Design the lid over an instrument's air filter; it closes flush in a painted top cover. The cover is 3.5 mm thick and its opening measures 72.8 x 204.6 mm, with corners of 5.8 mm radius except the front right one, which has 32.8. The hinge axis runs front to back, 12 mm inside the opening's left edge and 7.5 mm below the cover's face. At both ends, just outside the opening, a 3 mm pin turns in a 3.3 mm seat 3 mm long. A push latch of 6 N stands 29.5 mm right of the axis and 33.8 mm behind the opening's front edge. It carries a steel strike, 15 mm across and 1 mm thick, whose upper face lies 3.5 mm below the cover's face. One press of 1.8 mm releases it. The lid must swing past upright, so that it stays open while the filter is lifted out. A finger should find the place to press without a label. Yearly need: 800.

The lid has to match the cover beside it, so it is moulded in PC-ABS and painted the same. The plate is 69.5 x 203 x 3.5 mm. That leaves 0.8 mm of gap on three sides and 2.5 mm at the hinge, where the upper corner swings on a 12.1 mm radius and has to pass the cover's edge. The lower corner of that edge lies 12 mm to the left of the axis and 4 mm above it, so 12.65 mm away. That leaves 0.55 mm, and still 0.4 mm with the pin's play in its seat, 0.15 mm, taken off. With a gap of 2 mm the corner would swing on 12.5 mm and clear by only 0.15 mm; the play could use that up, and the lid could scrape the paint there.

Two lugs at each end, 3 mm thick and 10 mm deep, hold a 16 mm grooved pin at two places; 3.5 mm of the pin stands out into the cover's seat. Their 2.98 mm holes are drilled after moulding, through both lugs in one go, so the mould needs no slides for them.

A round dimple, 1 mm deep and about 22 mm across, shows where to press. It lies 24 mm from the axis, close to the latch, so the finger needs 6 x 29.5 / 24 = 7.4 N.

CAD program (build123d, mm):

```python
"""Filter hatch.

x and y count from the instrument's middle: the opening's left edge is at x = 170, its front edge at y = -293.8.
The solid's z = 0 is the lid's underside, 3.5 mm below the cover's face; HEIGHT and the pin's 592.5 are heights above the bench.
"""

from build123d import *

BACK = (0, 1, 0)
SIDES = (-1, 1)
CUT = Mode.SUBTRACT
HEIGHT = 600
DRAFT = 0.6
TOP_T = 3.5
TOP_Z = HEIGHT - TOP_T
HATCH_X, HATCH_Y, HATCH_PIN = (172.5, 242), (-293, -90), (182, 592.5)
DIMPLE = (206, -254)
HINGE_PIN_HOLE = 2.98


def facing(way, points):
    return [Location(Plane(p, z_dir=way)) for p in points]


def rod(d, z0, z1, places=((0, 0),), mode=Mode.ADD):
    with Locations(*places), Locations((0, 0, (z0 + z1) / 2)):
        Cylinder(d / 2, abs(z1 - z0), mode=mode)


def drafted(sketch, wide, narrow, angle=DRAFT):
    """The sketch at the height wide, drawn with draft to the height narrow."""
    faces = [Pos(0, 0, wide) * (f if (f.normal_at().Z > 0) == (narrow > wide) else -f) for f in sketch.faces()]
    return [Solid.extrude_taper(f, (0, 0, narrow - wide), angle) for f in faces]


def pad(xs, ys, r=0, rear_r=None):
    with BuildSketch() as s:
        with Locations((sum(xs) / 2, sum(ys) / 2)):
            Rectangle(xs[1] - xs[0], ys[1] - ys[0])
        if r:
            fillet(s.vertices().group_by(Axis.Y)[0], r)
            fillet(s.vertices().group_by(Axis.Y)[-1], rear_r or r)
    return s.sketch


def hatch_outline(grow=0.0, hinge_gap=0.0):
    with BuildSketch() as s:
        add(pad((HATCH_X[0] - grow - hinge_gap, HATCH_X[1] + grow), (HATCH_Y[0] - grow, HATCH_Y[1] + grow)))
        corners = s.vertices().sort_by(lambda v: v.X - v.Y)
        fillet(corners[:3], 5 + grow)
        fillet(s.vertices().sort_by(lambda v: v.X - v.Y)[-1], 32 + grow)
    return s.sketch


def hatch_lug(y, hole):
    x, z = HATCH_PIN
    add(drafted(pad((x - 4.5, x + 4.5), (y - 1.5, y + 1.5)), 0, -10))
    if hole:
        rod(hole, -2, 2, facing(BACK, [(x, y, z - TOP_Z)]), CUT)


pin_hole = HINGE_PIN_HOLE

with BuildPart() as p:
    add(drafted(hatch_outline(), 0, TOP_T))
    with Locations((*DIMPLE, TOP_T + 59)):
        Sphere(60, rotation=(90, 0, 0), mode=CUT)
    for s, y in zip(SIDES, HATCH_Y):
        for inset in (1.6, 8.6):
            hatch_lug(y - s * inset, pin_hole)

result = p.part
```
